One pin carries both a chain pulley and a light cable sheave at the top of a truck's mast. Measured from the outer face of the first lug, two lugs with 25 mm holes lie at 0 to 12 and 58.4 to 70.4 mm, the pulley's two ball bearings of 25 mm bore sit between them, centred 21.7 and 48.7 mm along, and the sheave takes up 71.4 to 95 mm; an M6 grub screw in the middle of each lug's thickness will clamp the pin. It has to go in from the first lug's side, where only 144 mm is free, and come out again for service, while the pulley loads it with 17.2 kN; 150 are made a year.

Between lug and bearing centres the lever is 15.7 mm, so half the load bends the pin with 8.6 kN × 15.7 mm = 135 Nm. On 24.96 mm of diameter that is 88 MPa, which C45 bears without hardening. The 0.04 mm of play lets a new pin slide through lugs and bearings by hand.

With a plain shank, the pin might not come out again: the grub screws dent its soft surface, and a burr higher than 0.04 mm jams in the lugs and bearings. So the screws bear in two turned grooves, 7 mm wide and 0.5 mm deep, centred 6 and 64.4 mm from the head's underside, and the burrs stay below the surface. Of each lug's 12 mm, the groove takes 7 mm and the 0.5 mm chamfers at the hole's two mouths take 1 mm. The 4 mm that still bears takes 8.6 kN / (4 mm × 24.96 mm) = 86 MPa, which steel lugs stand.

It is turned in two chuckings. A head of 32 mm, 5 mm thick, stops against the first lug. A groove for a standard 25 mm circlip starts at 96 mm, which leaves the sheave 1 mm of end play, and it lies outside the bent length, where it weakens nothing. The far end tapers over its last 3.5 mm to find the holes.

With its head the pin is 108 mm long, so it fits the 144 mm in front of the first lug.

The part in OpenSCAD (millimetres):

```openscad
// Long pulley pin.

$fn = 96;
eps = 0.01;

CLIP_GROOVE = [23.9, 1.3];
PIN_D = 25;
PIN_PLAY = 0.04;
END_PLAY = 1;  // between a circlip and welded or bent walls

TRAILING_Y = -158;
SHIM_T = 1;
PIN_R = (PIN_D - PIN_PLAY) / 2;
CHAIN_Y = 110;
PULLEY_W = 44;
LUG_T = 12;
LUG_Y = PULLEY_W / 2 + SHIM_T + 0.2;
SHEAVE_HALF = -TRAILING_Y - CHAIN_Y - LUG_Y - LUG_T - SHIM_T;
PIN_GRIP = [
    2 * (LUG_Y + LUG_T) + END_PLAY,
    2 * (LUG_Y + LUG_T + SHEAVE_HALF) + SHIM_T + END_PLAY
];  // without and with the cable sheave
SCREW_GROOVE = [7, 0.5];  // width and depth; keeps the burrs of the lugs' grub screws below the pin's surface
SCREW_Z = [LUG_T / 2, 2 * LUG_Y + 1.5 * LUG_T];  // the middle of each lug, from the head's underside

long = true;

// Section of a groove in the pin, down to radius r, from z upwards.
module groove(r, z, width) {
    translate([r, z])
        square([PIN_R - r + eps, width]);
}

module pulley_pin_section(long) {
    grip = PIN_GRIP[long ? 1 : 0];
    width = SCREW_GROOVE[0];
    depth = SCREW_GROOVE[1];

    difference() {
        polygon([
            [0, -5], [15, -5], [16, -4], [16, 0], [PIN_R, 0],
            [PIN_R, grip + 3.5], [PIN_R - 1.5, grip + 7], [0, grip + 7]
        ]);
        groove(CLIP_GROOVE[0] / 2, grip, CLIP_GROOVE[1]);
        for (z = SCREW_Z)
            groove(PIN_R - depth, z - width / 2, width);
    }
}

rotate_extrude()
    pulley_pin_section(long);
```
